- Job: window for the position lamp in a drone's motor pod, to be seen from the side as an even patch of light.
- Datum: rotor axis at the seam between the metal pod above and the plastic cover below; x toward the window, z up.
- Opening: an oval, 50 mm wide and 14 high, centred on the seam, in a round wall of 50 mm outside radius. The cover's wall is 2.5 mm thick and leans inward on its way down; at z = -10 its inner radius is 46.9 mm.
- Lamp: a flat face, 24 mm wide and 6 high, at x = 40, from z = -8.4 to -2.4. The pod's cooling fins end at x = 38.
- The lens is fitted to the cover first. The pod then closes over its upper half.
- Its lower edge must not move outward, even if the adhesive there lets go.
- Stones, sun, pesticide mist and rinsing.
- 12,000 a year.

The lamp is a small bright source close behind a wide window. Opal polycarbonate spreads its light and stands knocks that would crack acrylic. Sun yellows plain polycarbonate, and the solvents in some pesticides craze it. So order a UV-stabilised grade, and soak moulded lenses, glued into their covers, in the mixes to be sprayed before the first batch is released.

With this lamp the patch won't be even. For a lamp that glows evenly over its face, the window's top gets about a seventh of the light that falls opposite the lamp, and its ends under a tenth; the lug also stands before the lamp's middle. The lamp is part of the speed controller, so that unit's designer is asked to replace it with a flexible, evenly glowing light panel, at most 1.5 mm thick, sealed against the mist and stuck to the lens's inner face. Laid flat, the panel is 51 mm long and 13.5 mm high with half-round ends, and has a notch for the lug, 7 mm wide and 2.5 mm high, in the middle of its lower edge. It has a lead with a plug, as it comes off with the cover. The ends and the top then get the same light as the middle; only a rim about as wide as the lens is thick, and the lug's root, stay somewhat darker. The panel lies over 4 mm clear of the cooling fins, so air still reaches the channels between them. The lens's inner face curves only one way, so the panel bends onto it. Until the controller comes with this panel, the patch stays uneven.

The lens is a 2.5 mm piece of the pod's own round, standing 0.4 mm proud at the seam and almost 0.8 mm at its lower edge, where the wall leans away. It is 0.1 mm smaller than the opening all round, so it drops in without force and leaves a thin line for adhesive.

The pod surrounds the upper half but doesn't hold it, so the lower edge gets a hold besides the adhesive. A lug, 6 mm wide and 2.2 mm thick, steps in over the edge of the cover's wall and turns down behind it to z = -10. It hooks the lower edge against moving outward; the top still relies on the adhesive.

The hook has to lie close behind the wall, for a loose lower edge can move out as far as the gap between them. With the hook's outer face at x = 46.2 that would be about 0.6 mm, so the face lies at x = 46.7. At z = -10 the wall's inner face is at x = √(46.9² - 3²) = 46.8 beside the lug's edges. That leaves 0.1 mm to slide in, and a loose edge can move out no farther.

The mould fills through the free end of that lug. The gate mark stays out of sight, and the visible face needs no trimming.

The part in CadQuery (millimetres):

```python
"""Lamp lens."""

import cadquery as cq

DRAFT = 1  # degrees, on cast and moulded walls
WALL = 2.5  # moulded shells
POD_R = 50
LENS_W, LENS_H, LENS_PROUD, LENS_PLAY = 50, 14, 0.4, 0.1
LENS_LUG_X, LENS_LUG_W, LENS_LUG_T, LENS_LUG_END = 44.5, 6, 2.2, -10  # hooks 0.1 mm behind the cover's wall, and takes the gate


def lens_window(play=0):
    """An oval across the seam between pod and cover."""
    return (
        cq.Workplane("YZ", origin=(POD_R - 11, 0, 0))
        .slot2D(LENS_W - 2 * play, LENS_H - 2 * play)
        .extrude(20)
    )


def ring(d, bore_d, z0, z1):
    return cq.Workplane("XY", origin=(0, 0, z0)).circle(d / 2).circle(bore_d / 2).extrude(z1 - z0)


low, root = LENS_PLAY - LENS_H / 2, POD_R - 1
lug_top = low + LENS_LUG_T

lens = (
    ring(2 * (POD_R + LENS_PROUD), 2 * (POD_R + LENS_PROUD - WALL), -LENS_H, LENS_H)
    .rotate((0, 0, 0), (0, 0, 1), 180)
    .intersect(lens_window(LENS_PLAY))
)

lug = (
    cq.Workplane("ZY", origin=(root, 0, (LENS_LUG_END + lug_top) / 2))
    .rect(lug_top - LENS_LUG_END, LENS_LUG_W)
    .extrude(root - LENS_LUG_X, taper=DRAFT)
)

hook_x = LENS_LUG_X + LENS_LUG_T
hook_gap = cq.Workplane("XY", origin=(hook_x, 0, LENS_LUG_END - 1)).box(
    POD_R - hook_x, 2 * LENS_LUG_W, low - LENS_LUG_END + 1, centered=(False, True, False)
)

result = lens.union(lug).cut(hook_gap)
```
